- Front of a gearbox: it holds the output shaft's bearings and bolts the unit to a machine. Datum: the mounting face, forward positive.
- Machine: 40 mm pilot bore, 3 mm deep; four M5 screws on a 47.14 mm square.
- Two ball bearings, 35 mm outside, 10 mm wide, outer rings at -26.05 to -16.05 and -9.05 to +0.95. They push towards each other with about 100 N and must be held apart.
- Barrel behind: Ø57, end face at -9, bore Ø43 H6, four M4 threads 9.5 mm deep on a 50 mm circle, in line with the M5 screws. A rotating disc begins at -27.
- 200 N sideways on the shaft at +19.5 gives 477 N on the front bearing and 277 N on the rear; 12 N·m shock.
- Up to 80 °C. 10,000 a year.

Pilot, bearing seat and barrel spigot must share an axis, so the flange is turned, from 6061-T6 square bar, and anodised with its fits masked. Aluminium is enough: the hub's wall is 4 mm, and 3 mm behind the circlip grooves.

The hub reaches 17 mm into the barrel, to -26, and clears the disc by 1 mm. One straight bore of Ø34.985 takes both bearings. It is 0.015 mm tight at 20 °C, because aluminium grows more than the steel rings when warm; round the front ring that grip is used up near 57 °C. Two 35 mm circlips in Ø37 grooves hold the rings apart, which saves a machined rib and lets the bore be turned in one pass.

The plate is 9 mm thick. M4 cap screws sink 4.5 mm into it, so their 4 mm heads stay under the mounting face, and 12 mm screws reach 7.5 mm into the barrel. Between each sink and its 5.2 mm mounting hole 1.7 mm is left. The Ø40 pilot stands 2.5 mm high, short of the machine's 3 mm bore.

The part in OpenSCAD (millimetres):

```openscad
// Output flange. z = 0 is the plate's rear face, on the barrel; the mounting face is at z = 9.
// The Z_ values are heights above the motor's rear face.

$fn = 192;
eps = 0.01;

BOLT_SQUARE = 47.14;
REAR_H = 11.5;
STACK_H = 18.5;
FRONT_H = 11;
PLANET_H = 8;
PLANET_FLOAT = 0.2;
PIN_WASHER = [5.1, 10, 0.3];
CARRIER_H = 7.8;
SHOULDER_H = 1;
PLATE = 57.15;
CORNER_D = 77;
ADAPTER_H = 5.5;
BARREL_H = 39.5;
FLANGE_H = 9;
PILOT_D = 40;
PILOT_H = 2.5;
MOUNT_HOLE = 5.2;
SCREW_CIRCLE = 50;
FRONT_SINK = [8, 4.5];
FRONT_CLEAR = 4.5;
SPIGOT_D = 42.99;
SPIGOT_H = 4.5;
HUB_H = 17;
WASHER_H = 0.5;
EDGE = 0.3;
OUT_BEARING = [17, 35, 10];
OUT_SEAT = 34.985;
BEARING_GAP = 7;
PRELOAD = 0.1;
BORE_GROOVE = [37, 1.6];  // DIN 472, 35 mm
BORE_CLIP_H = 1.5;
Z_FRONT = REAR_H + STACK_H;
Z_FACE = Z_FRONT + FRONT_H;
Z_BARREL = Z_FACE + ADAPTER_H;
Z_PLANET = Z_BARREL + SPIGOT_H + WASHER_H + PLANET_FLOAT;
Z_CARRIER = Z_PLANET + PLANET_H + PLANET_FLOAT + PIN_WASHER[2];
Z_FLANGE = Z_BARREL + BARREL_H;
Z_BEARING = Z_CARRIER + CARRIER_H + SHOULDER_H;
Z_SLEEVE = Z_BEARING + OUT_BEARING[2];
Z_GAP = Z_SLEEVE - PRELOAD / 2;
Z_BORE_CLIPS = [Z_GAP, Z_GAP + BEARING_GAP - BORE_CLIP_H];
Z_BORE_GROOVES = [Z_GAP + BORE_CLIP_H - BORE_GROOVE[1], Z_BORE_CLIPS[1]];

CORNERS = [for (p = [[1, 1], [-1, 1], [-1, -1], [1, -1]]) p * BOLT_SQUARE / 2];
SCREWS = [for (i = [0:3]) SCREW_CIRCLE / 2 * [cos(45 + 90 * i), sin(45 + 90 * i)]];

// A solid of revolution from [diameter, z] points.
module turned(points) {
    rotate_extrude()
        polygon([for (p = points) [p[0] / 2, p[1]]]);
}

// Square bar with its corners turned off.
module plate_outline() {
    intersection() {
        square(PLATE, center = true);
        circle(d = CORNER_D);
    }
}

seat = OUT_SEAT;
top = FLANGE_H + PILOT_H;

module flange() {
    difference() {
        union() {
            linear_extrude(FLANGE_H) plate_outline();
            turned([[0, -HUB_H], [SPIGOT_D - 2 * EDGE, -HUB_H], [SPIGOT_D, EDGE - HUB_H],
                    [SPIGOT_D, eps], [0, eps]]);
            turned([[0, FLANGE_H - eps], [PILOT_D, FLANGE_H - eps], [PILOT_D, top - EDGE],
                    [PILOT_D - 2 * EDGE, top], [0, top]]);
        }

        // bearing seat, chamfered at both ends
        turned([[0, -HUB_H - eps], [seat + 2 * EDGE, -HUB_H - eps], [seat + 2 * EDGE, -HUB_H],
                [seat, EDGE - HUB_H], [seat, top - EDGE],
                [seat + 2 * EDGE, top], [seat + 2 * EDGE, top + eps], [0, top + eps]]);

        // clip grooves
        for (z = Z_BORE_GROOVES)
            translate([0, 0, z - Z_FLANGE])
                cylinder(d = BORE_GROOVE[0], h = BORE_GROOVE[1]);

        // counterbored screw holes
        for (p = SCREWS) translate(p) {
            translate([0, 0, -eps])
                cylinder(d = FRONT_CLEAR, h = FLANGE_H + 2 * eps);
            translate([0, 0, FLANGE_H - FRONT_SINK[1]])
                cylinder(d = FRONT_SINK[0], h = FRONT_SINK[1] + eps);
        }

        // NEMA 23 square
        for (p = CORNERS)
            translate([p[0], p[1], -eps])
                cylinder(d = MOUNT_HOLE, h = FLANGE_H + 2 * eps);
    }
}

flange();
```
